A worn lifting aid has a motor unit at each hip. This part joins the unit's mounting plate to the back frame and runs round the plate's lower edge. 700 are needed a year.

Datum: the hip axis, with x and y in the plate's plane and z towards the wearer from its wearer-side face.
- Plate: aluminium, 3 mm thick, lower edge at 87 mm radius. The part is fixed to it along that edge.
- Frame tube: bore 18.4 mm, axis at x = 85, z = 9, parallel to y, mouth at y = 90. The part slides in.
- Two M5 bolts cross the frame tube along x, at y = 108 and 145. A 12.7 mm round bar, from y = 96 to 162, backs them inside the part. They also draw the frame tube into a saddle, at x = 64 to 76, which is screwed to an arm of the plate.
- A 10 mm boss for a strap passes through, parallel to the hip axis, at x = 79, y = -32. It pulls with 205 N.
- A hood fills the middle to 73 mm radius, and runs on to y = 84 at the top.
- Worst moment about the hip axis: 33 N m.

The part must fill an 18.4 mm bore, take a 12.7 mm bar and follow a round plate, so one bent tube does it all. 18 mm outside slides into the frame, and a 2.5 mm wall leaves a 13 mm bore for the bar.

The material is 6061-T6, which welds to the plate. One bend of 85 mm radius puts the tube's middle just inside the plate's edge and leaves 3 mm to the hood. It wraps 188 degrees, which gives the weld a long run and leaves the top open. The straight leg reaches y = 162, 72 mm inside the frame tube. A 20 mm straight ends the other side.

The plain tube sees 33,000 / 417 mm³ = 79 MPa. Through a 5.5 mm bolt hole the section falls to about 232 mm³, or 142 MPa if all the moment passes there. Beside the weld the tube softens to a yield of about 110 MPa. It would bear the 79 MPa there once, but at every lift the weld would crack in time. So the saddle is needed: it carries the moment from the plate's arm to the frame tube, past the weld. Both ends have a 1 mm chamfer, which leads the leg in. The boss gets a 10.1 mm hole for welding.

CAD program (OpenSCAD, mm):

```openscad
// Hip hoop. The tube's axis lies in the plane z = 0, which is 9 mm from the plate's face.

$fn = 96;
eps = 0.01;

LEG_LEAN = 37;  // the frame leaves each hip ring leaning back by this
CLEAR_5 = 5.5;  // clearance hole, ISO 273
HOOP_R = 85;
HOOP_D = 18;
HOOP_WALL = 2.5;
HOOP_WRAP = 188;
HOOP_LEG = 162;
HOOP_TAIL = 20;
HOOP_LEAD = 1;
FRAME_BOLTS = [108, 145];
ANCHOR_ANGLE = 15;
ANCHOR_BOSS_HOLE = 10.1;

// a straight rod up z, with its far end chamfered by lead
module rod(length, radius, lead) {
    translate([0, 0, -eps])
        hull() {
            cylinder(h = length - lead + eps, r = radius);
            cylinder(h = length + eps, r = radius - lead);
        }
}

// a solid bar along the hoop's centre line: leg, ring and tail
module bar(radius, lead = 0, extra = 0) {
    translate([HOOP_R, 0, 0])
        rotate([-90, 0, 0])
            rod(HOOP_LEG + extra, radius, lead);
    rotate_extrude(angle = -HOOP_WRAP, $fn = 240)
        translate([HOOP_R, 0])
            circle(r = radius, $fn = 96);
    rotate([0, 0, -HOOP_WRAP])
        translate([HOOP_R, 0, 0])
            rotate([90, 0, 0])
                rod(HOOP_TAIL + extra, radius, lead);
}

difference() {
    bar(HOOP_D / 2, lead = HOOP_LEAD);
    bar(HOOP_D / 2 - HOOP_WALL, extra = 1);

    for (along = FRAME_BOLTS)
        translate([HOOP_R, along, 0])
            rotate([0, 90, 0])
                cylinder(h = HOOP_D + 2, d = CLEAR_5, center = true);

    rotate([0, 0, ANCHOR_ANGLE - LEG_LEAN])
        translate([HOOP_R, 0, 0])
            cylinder(h = HOOP_D + 2, d = ANCHOR_BOSS_HOLE, center = true);
}
```
